Background: a hand valve on a vacuum oven has a stainless body behind a 3 mm bracket and a stainless stem. This part joins them. Datum: the body's front face, against the bracket's back; z toward the knob.

1. The body has an M24 × 1.5 thread, 10 mm deep, and a 20 mm bore from z −15 inward. The bracket's hole is 24.5 mm. The part holds body and bracket together.
2. The stem has an M12 × 1.5 thread from z −21 to −1 when shut, then a 9.95 mm shaft. It must run true in the bore.
3. The stem's piston, 19.6 mm, has its shoulder at z −25 when shut, and must stop after 6 mm of lift.
4. A front panel with a 45 mm hole has its outer face at z 21. The part is tightened from in front of it.
5. The knob's hub begins at z 53 when shut.
6. Up to 2 N·m on the stem, dry room air, 600 a year.

Stainless threads tend to seize on each other, so the stem's nut is brass. No vapour reaches it. It is turned from hexagon bar, with pilot, both threads and the guide bore cut in one chucking, so that they share an axis.

From the back: a 19.95 mm pilot enters the body's 20 mm bore and centres the stem. It ends at z −19, where the piston's shoulder meets it after exactly 6 mm. Next comes the M24 thread, then a hexagon whose face at z 3 clamps the bracket.

The hexagon is 36 mm across flats and 41.6 mm over corners, so it passes the 45 mm hole. It runs to z 29, which leaves 8 mm for a spanner in front of the panel.

At least 18 mm of the stem's thread is engaged, shut or open. In front of it a 10 mm bore guides the shaft up to z 50, 3 mm short of the knob.

The model, in CadQuery:

```python
"""Valve bonnet. Clamps the body to the bracket and is the stem's nut; its pilot centres it in the body's bore, outside the seals."""

import math

import cadquery as cq

BRACKET_T = 3
VALVE_BORE = 20
BONNET_END = -10
PILOT_END = -19
STEM_THREAD = 12
FINE_PITCH = 1.5
BONNET_TAP = 27
BONNET_AF = 36
BONNET_HEX = 29
BONNET_TOP = 50
TUBE_THREAD = 24


def rod(d, z0, z1):
    """Cylinders along z."""
    return cq.Workplane("XY", origin=(0, 0, z0)).circle(d / 2).extrude(z1 - z0)


def turned(*profile):
    """Revolves a profile of (diameter, z) about z."""
    points = [(d / 2, z) for d, z in profile]
    return cq.Workplane("XZ").polyline(points).close().revolve(360, (0, 0), (0, 1))


def hexagon(across, z0, z1):
    corners = across / math.cos(math.radians(30))
    return cq.Workplane("XY", origin=(0, 0, z0)).polygon(6, corners).extrude(z1 - z0)


ring_top, pilot = 41, VALVE_BORE - 0.05

part = hexagon(BONNET_AF, BRACKET_T, BONNET_HEX).intersect(
    turned((0, 0), (BONNET_AF + 8, 0), (BONNET_AF + 8, BONNET_HEX - 2.5), (BONNET_AF - 1, BONNET_HEX), (0, BONNET_HEX))
)
part = part.union(
    turned((0, PILOT_END), (pilot - 1, PILOT_END), (pilot, PILOT_END + 0.5), (pilot, BONNET_END),
           (TUBE_THREAD - 2, BONNET_END), (TUBE_THREAD, BONNET_END + 1), (TUBE_THREAD, 0), (TUBE_THREAD - 2.5, 0), (TUBE_THREAD - 2.5, BONNET_HEX), (BONNET_AF - 4, BONNET_HEX),
           (BONNET_AF - 4, BONNET_HEX + 2), (BONNET_AF - 1, BONNET_HEX + 2), (BONNET_AF - 1, ring_top - 1.5), (BONNET_AF - 4, ring_top), (26, ring_top), (26, BONNET_TOP - 1), (24, BONNET_TOP), (0, BONNET_TOP))
)
part = part.cut(rod(STEM_THREAD - 2, PILOT_END, BONNET_TOP))

# A tapped hole; its core runs three pitches deeper.
part = part.cut(rod(STEM_THREAD, PILOT_END, PILOT_END + BONNET_TAP))
part = part.cut(rod(STEM_THREAD - FINE_PITCH, PILOT_END, PILOT_END + BONNET_TAP + 3 * FINE_PITCH))

result = part
```
